Two webbing slings hold an inner tube inside our robot, and their lower ends are anchored to a bar across the front. Design that bar.

It hangs between two lugs whose inner faces are 337 mm either side of the centreline. At each end a screwed plug, made to suit your bore, takes up 8 mm next to the lug.

The slings are 140 mm wide, centred at 125 mm each side. Each is wound once round the bar and held by one 4 mm rivet. The webbing shouldn't be wrapped tighter than 40 mm across.

A player pushing a tube in may load the slings with 200 N together. When the arm is stowed, a gear comes within 39 mm of the bar's axis. We need one.

A round tube suits the webbing, and 50 mm outside is above the 40 mm limit. With 3 mm of webbing and a rivet head it still stays within 30 mm of the axis, clear of the stowed gear.

The wall is 3 mm, in 6061. Two loads of 100 N, each 212 mm from a lug, bend the bar by 21,200 N mm. Its section modulus is 4,900 mm³, so the stress is only 4 MPa. The wall is there to give the rivets and plugs something to hold.

Less 8 mm for each plug, the tube is sawn to 2 × (337 − 8) = 658 mm. Two 4.1 mm holes, 125 mm each side of the middle, go through one wall only. The tube is painted, which also smooths the surface under the webbing.

The model, in CadQuery:

```python
"""Front bar."""

import cadquery as cq

SIDES = (-1, 1)
RIVET_HOLE = 4.1
BIG = 25
WALL = 3
POST_Y = 352.5
POST_IN = POST_Y - BIG / 2
PIPE_D = 50
LUG_T = 3
PLUG_LIP = 8
SLING_Y = 55
SLING_W = 140
SLING_RIVET_Y = SLING_Y + SLING_W / 2

ROLLER_HALF = POST_IN - LUG_T
half = ROLLER_HALF

pipe = (
    cq.Workplane("XY")
    .circle(PIPE_D / 2)
    .circle(PIPE_D / 2 - WALL)
    .extrude(half - PLUG_LIP, both=True)
)

rivet_holes = (
    cq.Workplane("YZ", origin=(PIPE_D / 2, 0, 0))
    .pushPoints([(0, s * SLING_RIVET_Y) for s in SIDES])
    .circle(RIVET_HOLE / 2)
    .extrude(-(WALL + 1))
)

result = pipe.cut(rivet_holes)
```
